The lowest cover of a waiter robot hides wheels and castors and is the first thing to touch a chair leg, or a wall at its side. Guests see it.

Datum: the body's axis at floor level, y aft.

- A skirt hangs over it. The skirt's inside is a rounded square: at 100 high 274 to each side, 257 in front and 306 behind; at 260 high 246, 239 and 271.
- The skirt's hem rises from 75 high at the front to 150 at the sides and about 260 at the back. No gap may show under it.
- Wheels reach x = ±260 with their end screws. Castors sweep circles of radius 63 about (±140, −176) and (±170, 214).
- Two bars bonded to its inside, 108 to 122 high, hold it: ±105 wide in front, ±132 behind.
- It passes door strips of 5 mm and gangways of 700 mm.
- Mop water, kicks; 100 a year.

This is a closed ring more than half a metre across, wanted a hundred times a year. Vacuum forming in ABS needs only one simple tool, and ABS takes knocks, water and paint. The tool is hollow: it sets the visible outside, and the sheet stays thick in the bumper band, which it meets first.

The band runs from 12 to 40 above the floor and measures 568 × 583 at its foot, wider than the skirt above it, so chair legs, and walls at its side, touch it first. By 55 the wall steps in by 5.5 and then rises inside the skirt with about 2.5 mm of play.

The rim follows the skirt's hem 50 higher, so the lap hides the edge all round. Since the hem is low in front and high behind, the rim is routed to that curve after forming. The ring narrows all the way up, which lets it leave the tool. The wall is drawn 3 mm thick throughout, but forming stretches about 0.3 m² of sheet to about 0.6 m². The sheet must therefore start at about 6 mm to leave 3 mm on average; the band comes out thicker, and the high rim behind thinner. The bonded bars give the ring its hold.

The part in build123d (millimetres):

```python
"""Plinth."""

import functools
import math
from build123d import *

SKIRT = (
    (12, 284, 266, 317, 3.0, 3.45),
    (100, 277, 260, 309, 3.0, 3.4),
    (170, 266, 252, 297, 2.95, 3.3),
    (260, 249, 242, 274, 2.9, 3.1),
    (346, 230, 228, 246, 2.8, 2.9),
    (420, 210, 213, 220, 2.7, 2.75),
    (500, 191, 194, 196, 2.65, 2.65),
    (580, 177, 173, 177, 2.6, 2.6),
    (660, 170, 157, 165, 2.55, 2.55),
    (738, 168, 151, 158, 2.5, 2.5),
)
HEM = ((-330, 75), (-260, 75), (-210, 76), (-165, 83), (-115, 96), (-60, 118), (0, 150), (70, 190), (150, 229), (220, 252), (330, 268))  # y, z
WALL = 3
DRAFT = 1.6  # degrees that the sides lean in, ahead of and behind y = 0
PLINTH_FOOT = 12
BUMPER_TOP = 40
BUMPER_STEP = 15
PLINTH_INSET, PLINTH_LAP = 5.5, 50  # the plinth goes on up inside the skirt
SIDES = (1, -1)  # back, front


@functools.cache
def curvatures(rows):
    """Second derivatives of the natural spline through the rows."""
    steps = [b[0] - a[0] for a, b in zip(rows, rows[1:])]
    rates = [[(v - u) / h for u, v in zip(a[1:], b[1:])] for a, b, h in zip(rows, rows[1:], steps)]
    bends = [[0.0] * len(rates[0]) for _ in rows]
    for _ in range(30):
        for k in range(1, len(rows) - 1):
            p, q = steps[k - 1], steps[k]
            bends[k] = [(6 * (b - a) - p * m - q * n) / (2 * (p + q)) for a, b, m, n in zip(rates[k - 1], rates[k], bends[k - 1], bends[k + 1])]
    return bends


def blend(rows, where):
    """The sizes between two rows."""
    k = max([0] + [i for i, row in enumerate(rows[:-1]) if row[0] <= where])
    h, bends = rows[k + 1][0] - rows[k][0], curvatures(rows)
    t = (where - rows[k][0]) / h
    return [(1 - t) * a + t * b + h * h / 6 * (((1 - t) ** 3 - 1 + t) * m + (t**3 - t) * n) for a, b, m, n in zip(rows[k][1:], rows[k + 1][1:], bends[k], bends[k + 1])]


def skin(rows, z, turn, inset=0):
    """A point of the skin, so many degrees round from the front toward +x, and the way that it faces."""

    def point(z, turn):
        half, front, back, n_front, n_back = blend(rows, z)
        x, y = math.sin(math.radians(turn)), -math.cos(math.radians(turn))
        deep, n = (front, n_front) if y < 0 else (back, n_back)
        r = (abs(x / half) ** n + abs(y / deep) ** n) ** (-1 / n)
        lean = math.tan(math.radians(DRAFT)) * abs(r * y) * (r * x / half) ** 5
        return Vector(r * x - lean, r * y, z)

    out = (point(z, turn + 0.01) - point(z, turn - 0.01)).cross(point(z + 1, turn) - point(z - 1, turn)).normalized()
    level = Vector(out.X, out.Y)
    return point(z, turn) - level * (inset / level.length**2), out


def arc(rows, z, inset, side, seam=0):
    """Half a section: side -1 is the front, 1 the back."""
    points = [skin(rows, z, 90 + 90 * side + turn / 2, inset)[0] for turn in range(-180, 181, 15)]
    for k in (0, -1):
        points[k] = Vector(points[k].X, side * seam, z)
    return Edge.make_spline(points, parameters=list(range(len(points))))


def levels(rows, z0, z1):
    count = max(3, round((z1 - z0) / (40 if rows == SKIRT else 16)))
    return [z0 + (z1 - z0) * k / count for k in range(count + 1)]


def ring(rows, z, inset):
    return Wire([arc(rows, z, inset, side) for side in SIDES])


def hull(rows, z0, z1, inset=0):
    return Solid.make_loft([ring(rows, z, inset) for z in levels(rows, z0, z1)])


def under_hem(rise=0):
    line = Edge.make_spline([(-400, y, blend(HEM, y)[0] + rise) for y in range(HEM[0][0], HEM[-1][0] + 1, 30)])
    corners = [line @ 1, Vector(-400, HEM[-1][0], -50), Vector(-400, HEM[0][0], -50), line @ 0]
    return Solid.extrude(Face(Wire([line, *map(Edge.make_line, corners, corners[1:])])), (800, 0, 0))


def plinth_body(inset, foot, top):
    """The bumper band, its step, and the wall above it."""
    low = BUMPER_TOP - inset / 4
    band = Solid.make_loft([ring(SKIRT, foot, inset), ring(SKIRT, low, inset), ring(SKIRT, low + BUMPER_STEP, inset + PLINTH_INSET)], ruled=True)
    return band.fuse(hull(SKIRT, low + BUMPER_STEP, top, inset + PLINTH_INSET))


top = HEM[-1][1] + PLINTH_LAP
with BuildPart() as plinth:
    add(plinth_body(0, PLINTH_FOOT, top))
    add(plinth_body(WALL, PLINTH_FOOT - 1, top + 1), mode=Mode.SUBTRACT)
    add(under_hem(PLINTH_LAP), mode=Mode.INTERSECT)

result = plinth.part
```
